Everything in a talking doll's head mounts on this chassis, in a skull 132 wide inside. Datum: middle of the head at eye level, 65 behind the eyes' centres; (x,y,z) = left, back, up, mm.

- Nod axis along x: disc horn 20×3, M3 on ⌀14, at (50,0,−42); M4 idler at (−46.5,0,−42). Each carries 60 N; nod torque 2 N m.
- Eye-tilt pins ⌀3 on (0,−65,0); jaw screws 2.9 at (±22,−22,−58).
- Micro servos 23×12, ear holes 27.8 apart, output centre at the ears' face away from the horn (ears 2.5 thick): lids (±24.3,−39,30.2), tilt (14.3,−3,30.2), facing inward, bodies back; jaw (−38.3,−22,−4), smile (3,−50,−67), facing left, bodies up.
- Shell screws along y: (±51,−36,29), (±26,61,14).
- Boards: 98×56 on (0,−14,49), holes 90×34; 66×44 under (0,31,16), holes 59×37; battery 52×34; speaker ⌀28.
- Rear controls, y=61, (x,z): ⌀12 (−9,−4), ⌀8 (10,−4), ⌀3 (9,12), ⌀6 (−9,12); screen 35×27 (0,39).
- 200 yearly.

Eyes, lids and mouth work together only if their pivots and servos keep their places. One piece does that without shims. Its seats face every way, which no simple mould releases, so it is printed in PA12 powder.

A 3 mm deck at z = 21 to 24 is the backbone. The large board stands on posts above it, the small one hangs below, and the battery lies on top. At the front, a slot 6.6 mm wide runs between two posts that hold the eye pins, leaving room for what tilts on them.

Two nod arms, 4.5 mm thick, go down from the deck. Braces tie them to a 5 × 5 mm beam, which also carries the jaw's lugs. The horn sits in a 3 mm recess with 2 mm of floor under its two screws: 2 N m / 14 mm = 143 N on 3 × 2 mm, or 24 MPa, where PA12 bears about 45.

The beam runs through the full thickness of both braces, from x = −51 to 54.5. The smile servo, stalled at 0.3 N m, pushes with 11.5 N at the mouth's corners, 45 mm ahead of the beam: 0.52 N m, half to each end. If the beam entered a brace by only 1 mm, it would hold there on about 5 × 2 mm, at about 50 MPa in shear, where PA12 bears about 28. Run through, it holds on 5 × 4.5 mm, in bending: 0.26 N m / (4.5 × 5² / 6 mm³) = 14 MPa, where PA12 bears about 45.

A 3 mm panel at the back holds the controls.

The model, in FreeCAD:

```python
"""Head frame. Deck, nod arms, eye posts, mouth beam and service panel in one."""

import FreeCAD as App
import Part
from FreeCAD import Vector

X, Y, Z = Vector(1, 0, 0), Vector(0, 1, 0), Vector(0, 0, 1)
NOD_Z = -42  # below the eyes


def frame(at, z, x):
    return App.Placement(Vector(*at), App.Rotation(x, z.cross(x), z, "ZXY"))


def rod(a, b, r):
    a, b = Vector(*a), Vector(*b)
    return Part.makeCylinder(r, (b - a).Length, a, b - a)


def block(x0, x1, y0, y1, z0, z1):
    return Part.makeBox(abs(x1 - x0), abs(y1 - y0), abs(z1 - z0), Vector(min(x0, x1), min(y0, y1), min(z0, z1)))


def prism(points, along):
    """A polygon, extruded."""
    return Part.Face(Part.makePolygon(points + points[:1])).extrude(along)


def side_plate(x, thick, points):
    """A plate from x towards +x, its outline in y and z."""
    return prism([Vector(x, y, z) for y, z in points], X * thick)


EYE_Y = -65

# micro servo
LONG, WIDE, EARS, EAR, PITCH, AHEAD = 22.8, 12.2, 32.3, 2.5, 27.8, 6.1
STANDARD_UP, STANDARD_COLLAR = 10, 1.6
SPLINE_GAP = 0.4
GLUE_GAP = 0.15  # round what is bonded into a printed seat; the epoxy takes up the print's scatter
RUN_GAP = 0.15  # round a pin in a printed bore
HUB, HUB_HOLES = (20, 3, 8, 4.5), 14  # disc horn: diameter and thickness of disc and boss; circle of its four M3 holes
HORN_Z = 14.25
NOD_X, IDLER_X, SPACER_L, ARM_T = 38, -42, 4.5, 4.5
HUB_X = NOD_X + STANDARD_UP + STANDARD_COLLAR + SPLINE_GAP
HUB_SEAT = 5
DECK_Z, DECK_T = 21, 3
DECK_TOP = DECK_Z + DECK_T
DECK = [(30, -52), (48, -38), (54.5, -12), (54.5, 12), (44, 44), (31, 61)]
PANEL_Y, PANEL = 58, [(20, -18), (31, 6), (31, 24), (22, 56)]
SKULL_SCREW, COVER_SCREW = (51, -36, 29), (26, PANEL_Y + DECK_T, 14)  # where the bosses seat on the frame
LUG_L = 10
BEAM_Y, BEAM_Z = (-33, -28), (-52, -47)
BOARD_AT = (0, -14, 49)
BOARD_HOLES = (90, 34)
COMPUTER_AT = (0, 31, 16)
COMPUTER_HOLES = (59, 37)
SPEAKER, SPEAKER_AT = (28, 5), (-14, -7, DECK_Z)
PANEL_HOLES = {"switch": (-9, -4, 12), "jack": (10, -4, 8), "lamp": (9, 12, 3), "microphone": (-9, 12, 6)}  # x, z, diameter
CABLE_SLOTS = [(-36, 12), (36, -8)]
EYE_PIN = 3
POST_X = (3.3, 6.2)
LID_X = 10
SERVO_Z = DECK_TOP + WIDE / 2 + 0.1
LID_SERVO_Y, TILT_SERVO_Y = -39, -3
JAW_AT = (-22, -58)
JAW_X = 24
JAW_T = 3
JAW_SERVO = (-22, -4)
SMILE_AT = (-50, -67)
SMILE_X = 3
SERVOS = {  # place
    "jaw": frame((-JAW_X - HORN_Z, *JAW_SERVO), X, -Z),
    "smile": frame((SMILE_X, *SMILE_AT), X, -Z),
    "left lid": frame((LID_X + HORN_Z, LID_SERVO_Y, SERVO_Z), -X, -Y),
    "right lid": frame((-LID_X - HORN_Z, LID_SERVO_Y, SERVO_Z), X, -Y),
    "eye tilt": frame((HORN_Z, TILT_SERVO_Y, SERVO_Z), -X, -Y),
}


def servo_seat(name, thick, under=True, rail=3):
    """A wall for a servo's ears, and its window and pilot holes."""
    mid = AHEAD - LONG / 2
    z0, z1 = (-thick, 0) if under else (EAR, EAR + thick)
    wall = block(mid - EARS / 2 - 0.8, mid + EARS / 2 + 0.8, -WIDE / 2 - rail, WIDE / 2 + rail, z0, z1)
    half = WIDE / 2 + (1.1 if rail < 1 else 0.1)
    window = block(mid - LONG / 2 - 0.25, mid + LONG / 2 + 0.25, -half, half, z0 - 1, z1 + 1)
    pilots = [rod((x, 0, z0 - 1), (x, 0, z1 + 1), 0.8) for x in (mid - PITCH / 2, mid + PITCH / 2)]
    return wall.cut([window] + pilots).transformed(SERVOS[name].toMatrix())


def both_sides(half):
    return [*half, *((-x, v) for x, v in half[::-1])]


def screw_places(at, holes):
    return [Vector(*at) + Vector(a * holes[0] / 2, b * holes[1] / 2, 0) for a in (-1, 1) for b in (-1, 1)]


right_x = IDLER_X - SPACER_L - ARM_T

deck = prism([Vector(x, y, DECK_Z) for x, y in both_sides(DECK)], Z * DECK_T)
openings = [block(-POST_X[0], POST_X[0], DECK[0][1] - 25, DECK[0][1] + 25, DECK_Z - 1, DECK_TOP + 1)]
for x, y in CABLE_SLOTS:
    slot = block(x - 4, x + 4, y - 3, y + 3, DECK_Z - 1, DECK_TOP + 1)
    ends = [rod((x, y + v, DECK_Z - 1), (x, y + v, DECK_TOP + 1), 4) for v in (-3, 3)]
    openings.append(slot.multiFuse(ends).removeSplitter())
deck = deck.cut(openings)

parts = []
for x in (HUB_X, right_x):  # nod arms, each with a brace to the mouth beam
    parts += [
        side_plate(x, ARM_T, [(-6.5, NOD_Z), (6.5, NOD_Z), (12, DECK_TOP), (-12, DECK_TOP)]),
        side_plate(x, ARM_T, [(BEAM_Y[0], BEAM_Z[0] + 3), (0, NOD_Z - 3), (0, NOD_Z + 10), (BEAM_Y[0], BEAM_Z[1] + 4)]),
        rod((x, 0, NOD_Z), (x + ARM_T, 0, NOD_Z), 6.5),
    ]
hub = Vector(HUB_X, 0, NOD_Z)
parts.append(rod(hub, hub + X * HUB_SEAT, HUB[0] / 2 + 1.5))
parts.append(block(right_x, HUB_X + ARM_T, *BEAM_Y, *BEAM_Z))  # mouth beam, right through both braces
parts.append(prism([Vector(x, PANEL_Y, z) for x, z in both_sides(PANEL)], Y * DECK_T))
for s in (1, -1):
    x, thick = min(s * x for x in POST_X), POST_X[1] - POST_X[0]  # eye posts
    parts += [
        side_plate(x, thick, [(EYE_Y - 4, 0), (EYE_Y + 4, 0), (EYE_Y + 5, 16), (DECK[0][1] + 6, DECK_Z), (DECK[0][1] + 6, DECK_TOP), (EYE_Y - 2, DECK_TOP)]),
        rod((x, EYE_Y, 0), (x + thick, EYE_Y, 0), 4),
    ]
    x = JAW_X - JAW_T / 2 - 0.3
    x = min(s * x, s * (x - 7))  # jaw lugs
    parts += [
        side_plate(x, 7, [(BEAM_Y[0], BEAM_Z[0]), (JAW_AT[0] - 3, JAW_AT[1] - 2), (JAW_AT[0] + 3, JAW_AT[1] + 2), (BEAM_Y[1], BEAM_Z[1])]),
        rod((x, *JAW_AT), (x + 7, *JAW_AT), 3.8),
    ]
    (x, y, z), cover = SKULL_SCREW, Vector(s * COVER_SCREW[0], *COVER_SCREW[1:])
    parts += [block(s * (x - 5), s * (x + 3.5), y, y + LUG_L, DECK_Z, z + 3.5), rod(cover - Y * 2, cover - Y * 7.5, 3.5)]
parts += [servo_seat(name, 4, False, 0.2) for name in ("left lid", "right lid", "eye tilt")]
parts += [servo_seat("jaw", 4), servo_seat("smile", 4), block(SMILE_X - 4, SMILE_X, SMILE_AT[0] + 7, BEAM_Y[1], *BEAM_Z)]
parts.append(block(-JAW_X - HORN_Z - 4, -JAW_X - HORN_Z, JAW_SERVO[0] - 9, JAW_SERVO[0] + 9, JAW_SERVO[1] + 21.5, DECK_TOP))
parts += [rod((p.x, p.y, DECK_Z), p, 3) for p in screw_places(BOARD_AT, BOARD_HOLES)]
parts += [rod((p.x, p.y, DECK_TOP), p, 2.8) for p in screw_places(COMPUTER_AT, COMPUTER_HOLES)]
speaker = Vector(*SPEAKER_AT) - Z * 3
parts.append(rod(speaker, speaker + Z * 4, (SPEAKER[0] + 3) / 2).cut(rod(speaker, speaker + Z * 4, (SPEAKER[0] + 0.2) / 2)))

holes = [rod(hub, hub + X * HUB[1], HUB[0] / 2 + RUN_GAP), rod(hub, hub + X * 9, HUB[2] / 2 + RUN_GAP)]
holes += [rod(hub + Y * y, hub + Y * y + X * 9, 1.6) for y in (HUB_HOLES / 2, -HUB_HOLES / 2)]
holes += [rod((-60, 0, NOD_Z), (IDLER_X, 0, NOD_Z), 2.1), rod((-8, EYE_Y, 0), (8, EYE_Y, 0), EYE_PIN / 2 + GLUE_GAP)]
holes += [rod(p + Z, p - Z * 9, 1.15) for p in screw_places(BOARD_AT, BOARD_HOLES)]
holes += [rod(p - Z, p + Z * 7, 0.85) for p in screw_places(COMPUTER_AT, COMPUTER_HOLES)]
holes += [rod((x, PANEL_Y - 1, z), (x, PANEL_Y + 4, z), d / 2 + 0.1) for x, z, d in PANEL_HOLES.values()]
holes.append(block(-7, 7, PANEL_Y - 1, PANEL_Y + 4, 17, 20))
for s in (1, -1):
    holes += [rod((s * x, y - 11, z), (s * x, y + 11, z), r) for (x, y, z), r in ((SKULL_SCREW, 1.6), (COVER_SCREW, 1.15))]
    holes.append(rod((s * 12, *JAW_AT), (s * 24, *JAW_AT), 1.15))

chassis = deck.multiFuse(parts).removeSplitter()
result = chassis.cut(holes).removeSplitter()
Part.show(result)
```
